From the upper terminal of a breaker pole, 60 A must reach a bimetal, and an arc runner must be connected too. This conductor joins the three. Sizes in mm: x forward from the mounting rail's face, y up from its centre.
- Terminal: an M5 screw at y 32.5 presses back on this part at x 26.5. The cage is 8 wide inside, and the wire's ferrule lies behind.
- Below the terminal: a housing slot 7.2 wide, x 25.2 to 26.6.
- The bimetal, 9 wide, is joined from below; its top is at y 20.4 and starts at x 13.5.
- The arc runner, 7 wide, is joined from below on a 45° face through (5, 13.2) and (9, 17.2).
- A set screw presses down at x 22.2, y 21.6 and tilts the bimetal about a housing rib at x 15 to 16.3.
- Air up to 80 °C; 40,000 a year.

Terminal, bimetal and runner lie in one line, so a single band of constant width can serve all three. It is stamped from 1.2 mm copper, bent into three flat runs to suit them, and silver plated.

- The width is 7 mm, which fits the 7.2 mm slot and the 8 mm cage. The section carries 60 / 8.4 mm² = 7.1 A/mm², over a short path to the bimetal.
- The upright end runs 4.7 mm past the screw's centre, so the screw bears fully on it.
- The level part lies flat on the bimetal. Its top is at y 21.6, where the set screw meets it about 6 mm ahead of the rib, enough of a lever to tilt the joint.
- The rear end slopes down at 45° and lies flat on the runner, which gives that joint a face instead of an edge.
- Both bends have an inside radius of 1.2 mm, one thickness, which soft copper takes without cracking.

CAD program (build123d, mm):

```python
"""Line strip. Upper terminal and seat of the bimetal."""

from build123d import *

TAIL_FACE = 26.5
STRIP_W = 7
THICK_T = 1.2
TAIL_X = TAIL_FACE - THICK_T / 2
LINE_PATH = [(TAIL_X, 37.2), (TAIL_X, 21), (12, 21), (4.5, 13.5)]


def bend_radii(path, r):
    return r if isinstance(r, list) else [r] * (len(path) - 2)


def strip(path, t, r, z0, z1, plane=Plane.XY):
    """Strip of thickness t, bent along its centre line with inside radius r, or one for each bend."""
    with BuildSketch(plane.offset(z0)) as section:
        with BuildLine():
            FilletPolyline(*path, radius=[inside + t / 2 for inside in bend_radii(path, r)])
        trace(line_width=t)
    extrude(section.sketch, z1 - z0, dir=plane.z_dir)


with BuildPart() as line:
    strip(LINE_PATH, THICK_T, THICK_T, -STRIP_W / 2, STRIP_W / 2)

result = line.part
```
